- Job: carry the motors and cell of a palm-sized toy quadcopter, and stand on the table. 100,000 a year.
- Datum: table z = 0, craft centre x = y = 0, front +y; mm.
- Motors: 4 × 12 cans at (±11, ±11), undersides at z = 3.7; the lowest 0.4 is an end cap 3.9 across. Two 0.4 leads leave each underside, 1.2 inward, and must rise beside the can to the circuit board. Fitting a propeller pushes 25 N down the shaft. Front left and rear right turn clockwise: their propellers bear two pips, the others one, and the legs must match.
- Cell: 13 × 14.5 × 7.5, centred at (0, 0.75), underside z = 1.15; needs air. Foam between it and the circuit board pushes board and cover up.
- Circuit board: 0.8 thick, underside z = 10.1, with 1.1 holes at (−7.54, 6.33), (−6.33, −7.54), (7.54, −6.33).
- Cover: one hook outboard of each motor, 2.4 wide, reaching 3.9 from its axis, catch at z = 11.9, falling 15° outward.
- Lights under the board, 2.7 outboard of each motor, shine outward.
- A hand presses 30 N down through the rim.
- Tools open one way; main walls at least 1 mm.

The shell has to grip four motors, house a cell and latch a cover, all from a tool that opens one way. At 100,000 a year that means injection moulding, in PC for toughness.

The main walls are 1.05 mm, and 1.03 mm round the motors. They thin to 0.8 mm beside the leads' slots and to 0.53 mm at the foot of each motor seat. There 30 N on four legs of 4 mm² each gives 2 MPa, which PC bears easily, but the feet fill through these necks, so the mould trial must show them full. The bay leaves 0.3 mm round the cell, and its two cooling windows run out through the bottom edge, so they need no slide.

Each motor seat tapers for draft, and four ribs 3.96 mm across grip the can. Two ledges carry it, and a bar under the shaft takes the 25 N push. A slot on the inner side lets the leads rise.

Three 1.05 mm pegs fit the board one way only. Outboard of each motor a loop with a 2.7 mm window takes the hook and lets the light out. Its bar springs 0.35 mm on posts 3.25 mm long and about 1.2 mm thick: 1.5 × 1.2 × 0.35 / 3.25² = 6 % strain if the root is rigid. That is high for PC, so the latch must be tested.

CAD program (CadQuery, mm):

```python
"""Lower shell."""

import math
import cadquery as cq

SHAFT_SQUARE = 22
ARM = SHAFT_SQUARE / math.sqrt(2)
CORNERS = {"front right": 45, "front left": 135, "rear left": 225, "rear right": 315}
CLOCKWISE = ("front left", "rear right")
DRAFT, SHUT_OFF = 1, 3  # on walls, and where the mould's steel closes on steel
SLOPE, SHUT_SLOPE = (math.tan(math.radians(angle)) for angle in (DRAFT, SHUT_OFF))
LEAD_IN = 0.3  # at the mouths of bay and motor seats
WAIST = 8
NOSE = 9.5
WAIST_FLAT, WAIST_BLEND = 4.4, 6
ARM_END = ARM - 2.2
ARM_HALF = 1.7
WALL = 1.05
POD_R = 3.15
BOARD_Z, BOARD_T = 10.1, 0.8
DECK_Z = BOARD_Z + BOARD_T
MOTOR_D = 4
MOTOR_Z = 3.7
BAY_Z, BAY_CORNER, BAY_Y = 0.1, 2.2, (NOSE - WAIST) / 2
BAY_EDGE = 1.3
DIMPLE_D, DIMPLE_DEPTH = 1.5, 0.1  # where the gate is spotted away, so that it stands on its feet
BAY_WINDOW_W, BAY_WINDOW_PITCH, BAY_WINDOW_TOP, BAY_WINDOW_IN = 2.2, 5.4, 4.6, WAIST - 1.5
ARM_Z, ARM_EDGE = 7.8, 1.15
FOOT_R, FOOT_EDGE, LEG_R, LEG_FLAT = 2.4, 0.3, 2.5, 1.7
BOWL_Z, BOWL_TOP, BOWL_R = 3.7, 5.5, 3.1
LEG_SLOT_W, LEG_SLOT_TOP, LEG_BACK_TOP = 2.5, 5.2, 5.7
LEG_FLOOR_Z, LEG_FLOOR_R = 1.6, 1.9
SEAT_FOOT_R, SEAT_MOUTH_R = 1.97, 2.12  # the seat is tapered and clears the can, but for a touch of up to 0.02 at the can's lower edge; above that only its straight ribs grip
RIB_GRIP, RIB_CREST, RIB_ROOT = 0.04, 0.04, 0.3  # sharp ribs, 0.04 tight on the 4 mm motor can, tuned at the mould trial
RIB_TOP, RIB_LEAD, RIB_ANGLES = 8.6, 0.8, (60, 120, 240, 300)
ANVIL_BACK = -0.45  # a bar under the end cap's middle takes the push of fitting a propeller
WIRE_SLOT_W, WIRE_SLOT_END, WIRE_SLOT_CORNER = 1.9, 4.2, 0.4
PEG_D, PEG_AT, PEG_TIP, PEG_PLAY = 1.05, (-5.75, 0.85), 0.35, 0.05
PEG_CORNERS = ("front left", "rear left", "rear right")  # three pegs, so that the board goes on one way only
PIP_D = 0.7
PIP_H = 0.25
PIP_PITCH = 1
LOOP_IN, LOOP_W = 3.55, 4.9
LOOP_T = WALL
LOOP_WINDOW_W, LOOP_ROOT, LOOP_CORNER, BRACKET_IN = 2.7, 8.75, 0.4, 1.2
LOOP_LEAD_T, LOOP_LEAD_H, LOOP_ROOT_R = 0.4, 0.6, 0.25
HOOK_T = 1
CATCH_SLOPE, CATCH_PLAY = math.tan(math.radians(15)), 0.1  # the foam on the cell takes up the play, and holds board and cover against the bars
CATCH_Z = DECK_Z + HOOK_T + CATCH_PLAY
LOOP_Z, LOOP_TOP = LOOP_ROOT - WALL, CATCH_Z + WALL
LIGHT_SILL = 9.1
BOARD_TIP = 3.35


def on_pod(part, corner):
    """A part in a pod's frame: its origin on the motor's axis, +x outward along the arm."""
    return part.translate((ARM, 0, 0)).rotate((0, 0, 0), (0, 0, 1), CORNERS[corner])


def on_pods(part, corners=CORNERS):
    return [on_pod(part, corner) for corner in corners]


def turned(x, y, angle):
    """A point turned about the origin."""
    cos, sin = math.cos(math.radians(angle)), math.sin(math.radians(angle))
    return cq.Vector(x * cos - y * sin, x * sin + y * cos, 0)


def plan(z, inset):
    """The X outline at height z, so far inside the skin: four tapering arms between four hollow sides."""
    points = []
    for angle, side in zip(CORNERS.values(), (NOSE, WAIST, WAIST, WAIST)):
        points += [turned(ARM_END, way * ARM_HALF, angle) for way in (-1, 1)]
        points += [turned(side, way * WAIST_FLAT, angle + 45) for way in (-1, 1)]
    corners = []
    for before, point, after in zip(points[-1:] + points[:-1], points, points[1:] + points[:1]):
        a, b = (point - before).normalized(), (after - point).normalized()
        corners.append(point + (b - a) * (inset / a.cross(b).z))
    outline = cq.Face.makeFromWires(cq.Wire.makePolygon(corners, close=True))
    hollows = [v for v in outline.Vertices() if math.hypot(v.X, v.Y) < ARM_END - 2]
    return outline.fillet2D(WAIST_BLEND + inset, hollows).outerWire().moved(cq.Location((0, 0, z)))


def below_rim(sketch, at, bottom, angle=DRAFT):
    """A sketch on the lower shell's rim, drawn down to that height with draft."""
    rim = cq.Plane((*at, BOARD_Z), (1, 0, 0), (0, 0, -1))
    return cq.Workplane(rim).placeSketch(sketch).extrude(BOARD_Z - bottom, taper=angle)


def drafted(plane, width, height, reach, at=(0, 0)):
    """An upright trapezoid, narrower at the top by the draft, drawn out both ways."""
    x, z = at
    foot, top = width / 2, width / 2 - height * SLOPE
    points = [(x - foot, z), (x + foot, z), (x + top, z + height), (x - top, z + height)]
    return cq.Workplane(plane).polyline(points).close().extrude(reach, both=True)


def pip(x):
    return cq.Workplane(obj=cq.Solid.makeCone(PIP_D / 2, PIP_D / 3, PIP_H, cq.Vector(x, 0, LEG_FLOOR_Z), cq.Vector(0, 0, -1)))


def bay_plan(inset):
    return cq.Sketch().rect(2 * (WAIST - inset), WAIST + NOSE - 2 * inset).vertices().fillet(BAY_CORNER - inset)


def tub(inset):
    """Bay and arms as one solid, so far inside the skin."""
    bottom = ARM_Z + inset
    outlines = [plan(bottom, inset + (BOARD_Z - bottom) * SLOPE), plan(BOARD_Z, inset)]
    arms = (
        cq.Workplane(obj=cq.Solid.makeLoft(outlines, True))
        .faces("<Z").edges()
        .filter(lambda e: math.hypot(e.Center().x, e.Center().y) < ARM_END - 1)
        .fillet(ARM_EDGE - inset)
    )
    bay = below_rim(bay_plan(inset), (0, BAY_Y), BAY_Z + inset).faces("<Z").edges().fillet(BAY_EDGE - inset)
    return bay.union(arms)


def anvil():
    return drafted("XZ", WALL, MOTOR_Z - LEG_FLOOR_Z - WALL, SEAT_MOUTH_R, (ANVIL_BACK + WALL / 2, LEG_FLOOR_Z + WALL))


def leg():
    """A lower pod: a bowl on two feet, which a floor ties together."""
    part = (
        cq.Workplane("XZ")
        .moveTo(0, 0)
        .lineTo(FOOT_R, 0)
        .lineTo(LEG_R, BOWL_Z)
        .spline([(BOWL_R, BOWL_TOP)], tangents=[(0.03, 1), (0.03, 1)], includeCurrent=True)
        .lineTo(POD_R, LOOP_ROOT)
        .lineTo(POD_R, BOARD_Z)
        .lineTo(0, BOARD_Z)
        .close()
        .revolve(360, (0, 0), (0, 1))
        .faces("<Z").edges().fillet(FOOT_EDGE)
    )
    part = part.cut(drafted("YZ", LEG_SLOT_W, LEG_SLOT_TOP, POD_R))
    part = part.union(cq.Workplane(origin=(0, 0, LEG_FLOOR_Z)).circle(LEG_FLOOR_R).extrude(WALL))
    part = part.union(anvil())
    for way, top in ((1, LEG_SLOT_TOP), (-1, LEG_BACK_TOP)):
        corners = [(LEG_FLAT - SLOPE * LEG_SLOT_TOP, 0), (POD_R, 0), (POD_R, top), (LEG_FLAT + SLOPE * (top - LEG_SLOT_TOP), top)]
        part = part.cut(cq.Workplane("XZ").polyline([(way * x, z) for x, z in corners]).close().extrude(POD_R, both=True))
    return part


def loop_back(z):
    """The loop's inner face leans at the shut-off angle."""
    return LOOP_IN + (z - CATCH_Z) * SHUT_SLOPE, z


def loop_front(z):
    """Its outer face leans away from the parting, both ways."""
    return LOOP_IN + LOOP_T + (CATCH_Z - max(z, BOARD_Z)) * SHUT_SLOPE - max(BOARD_Z - z, 0) * SLOPE, z


def loop_plate():
    """The latch loop before its window is cut: a plate with a lead-in, on a bracket."""
    section = [(BRACKET_IN, LOOP_Z), *map(loop_front, (LOOP_Z, BOARD_Z, LOOP_TOP)), (LOOP_IN + LOOP_LEAD_T, LOOP_TOP),
               *map(loop_back, (LOOP_TOP - LOOP_LEAD_H, LOOP_ROOT)), (BRACKET_IN, LOOP_ROOT)]
    inner, outer = loop_back(LOOP_ROOT), loop_front(LOOP_Z)
    plate = (
        cq.Workplane("XZ").polyline(section).close().extrude(LOOP_W / 2, both=True)
        .edges(cq.selectors.NearestToPointSelector((inner[0], 0, inner[1]))).fillet(LOOP_ROOT_R)
        .edges(cq.selectors.NearestToPointSelector((outer[0], 0, outer[1]))).fillet(LOOP_ROOT - LOOP_Z)
    )
    middle = LOOP_ROOT_R * (1 - math.sqrt(0.5))
    root = (  # the fillet between bracket and pod
        cq.Workplane("XZ")
        .moveTo(POD_R, LOOP_ROOT)
        .lineTo(POD_R + LOOP_ROOT_R, LOOP_ROOT)
        .threePointArc((POD_R + middle, LOOP_ROOT + middle), (POD_R, LOOP_ROOT + LOOP_ROOT_R))
        .close()
        .revolve(360, (0, 0), (0, 1))
    )
    half = LOOP_W / 2
    foot, top = half - BOARD_Z * SLOPE, half - (LOOP_TOP - BOARD_Z) * SLOPE
    front = (
        cq.Workplane("YZ")
        .polyline([(-foot, 0), (foot, 0), (half, BOARD_Z), (top, LOOP_TOP), (-top, LOOP_TOP), (-half, BOARD_Z)])
        .close()
        .extrude(2 * LOOP_IN)
        .faces(">Z").edges("|X").fillet(LOOP_CORNER)
    )
    return plate.union(root).intersect(front)


def under_catch(z):
    """All that lies under the sloping catch face, which passes the loop's inner face at that height."""
    points = [(0, 0), (2 * LOOP_IN, 0), (2 * LOOP_IN, z - LOOP_IN * CATCH_SLOPE), (0, z + LOOP_IN * CATCH_SLOPE)]
    return cq.Workplane("XZ").polyline(points).close().extrude(LOOP_W, both=True)


def loop_window():
    return drafted("YZ", LOOP_WINDOW_W + 2 * CATCH_Z * SLOPE, 2 * CATCH_Z, 2 * LOOP_IN).intersect(under_catch(CATCH_Z))


def loop():
    """The latch loop: two springy posts and a bar, on two brackets."""
    return loop_plate().cut(loop_window())


def crush_rib():
    """A V-shaped rib in the motor's seat, which runs out at the top as a lead-in."""
    crest, root = (MOTOR_D - RIB_GRIP) / 2, SEAT_MOUTH_R + RIB_CREST
    rib = (
        cq.Workplane(origin=(0, 0, MOTOR_Z - RIB_LEAD))
        .polyline([(crest, -RIB_CREST / 2), (root, -RIB_ROOT / 2), (root, RIB_ROOT / 2), (crest, RIB_CREST / 2)])
        .close()
        .extrude(RIB_TOP - MOTOR_Z + RIB_LEAD)
    )
    lead = (
        cq.Workplane("XZ")
        .polyline([(crest, RIB_TOP - RIB_LEAD), (root, RIB_TOP), (crest, RIB_TOP)])
        .close()
        .extrude(RIB_ROOT, both=True)
    )
    return rib.cut(lead)


def leg_room():
    """Motor seat with four ribs, two ledges and the anvil between them, the leads' slot and the light's notch."""
    floor, throat = LEG_FLOOR_Z + WALL, SEAT_FOOT_R + (LEG_BACK_TOP - MOTOR_Z) * SHUT_SLOPE
    part = (
        cq.Workplane("XZ")
        .polyline([(0, floor), (LEG_FLOOR_R, floor), (SEAT_FOOT_R, MOTOR_Z), (throat, LEG_BACK_TOP), (SEAT_MOUTH_R, BOARD_Z - LEAD_IN),
                   (SEAT_MOUTH_R + LEAD_IN, BOARD_Z), (0, BOARD_Z)])
        .close()
        .revolve(360, (0, 0), (0, 1))
    )
    for angle in RIB_ANGLES:
        part = part.cut(crush_rib().rotate((0, 0, 0), (0, 0, 1), angle))
    for way in (-1, 1):
        part = part.cut(drafted("YZ", 1, MOTOR_Z, POD_R, (way * (LEG_SLOT_W + 1) / 2, 0)))
    part = part.cut(anvil())
    slot = cq.Sketch().rect(WIRE_SLOT_END, WIRE_SLOT_W).vertices().fillet(WIRE_SLOT_CORNER)
    part = part.union(below_rim(slot, (-WIRE_SLOT_END / 2, 0), LEG_BACK_TOP, SHUT_OFF))
    notch = cq.Workplane(origin=(0, 0, LIGHT_SILL)).box(BOARD_TIP, LOOP_WINDOW_W, BOARD_Z - LIGHT_SILL, centered=(False, True, False))
    return part.union(notch)


def peg():
    """A pointed peg for the board, on a boss that joins the arm's wall."""
    boss = (
        cq.Workplane(origin=(PEG_AT[0], PEG_AT[1] + LEAD_IN, ARM_Z + WALL))
        .slot2D(2 * LEAD_IN + PEG_D + PEG_PLAY, PEG_D + PEG_PLAY, 90)
        .extrude(BOARD_Z - ARM_Z - WALL, taper=DRAFT)
    )
    pin = (
        cq.Workplane(origin=(*PEG_AT, BOARD_Z))
        .circle(PEG_D / 2)
        .extrude(BOARD_T + PEG_TIP)
        .faces(">Z").edges().chamfer(LEAD_IN)
    )
    return boss.union(pin)


def bay_windows():
    """Two cooling windows, open to the bay's lower edge so that the mould needs no slide."""
    return (
        cq.Workplane(origin=(0, -BAY_WINDOW_IN - 1, 0))
        .rarray(BAY_WINDOW_PITCH, 1, 2, 1)
        .rect(BAY_WINDOW_W + BAY_WINDOW_TOP * SHUT_SLOPE, 2)
        .extrude(BAY_WINDOW_TOP, taper=SHUT_OFF)
    )


def lower_room():
    mouth = (
        cq.Workplane(origin=(0, BAY_Y, BOARD_Z - 3 * LEAD_IN))
        .placeSketch(bay_plan(WALL + LEAD_IN), bay_plan(WALL - LEAD_IN).moved(cq.Location((0, 0, 3 * LEAD_IN))))
        .loft()
    )
    part = tub(WALL).union(mouth)
    for room in on_pods(leg_room()):
        part = part.union(room)
    return part


def lower_moulding():
    part = tub(0)
    for piece in on_pods(leg()) + on_pods(loop()):
        part = part.union(piece)
    part = part.cut(lower_room()).cut(bay_windows())
    for piece in on_pods(peg(), PEG_CORNERS):
        part = part.union(piece)
    for corner in CORNERS:
        for x in (-PIP_PITCH / 2, PIP_PITCH / 2) if corner in CLOCKWISE else (0,):
            part = part.union(on_pod(pip(x), corner))
    return part


def make_lower_shell():
    dimple = cq.Workplane(origin=(0, 0, BAY_Z)).circle(DIMPLE_D / 2).extrude(DIMPLE_DEPTH)
    return lower_moulding().cut(dimple)


result = make_lower_shell()
```
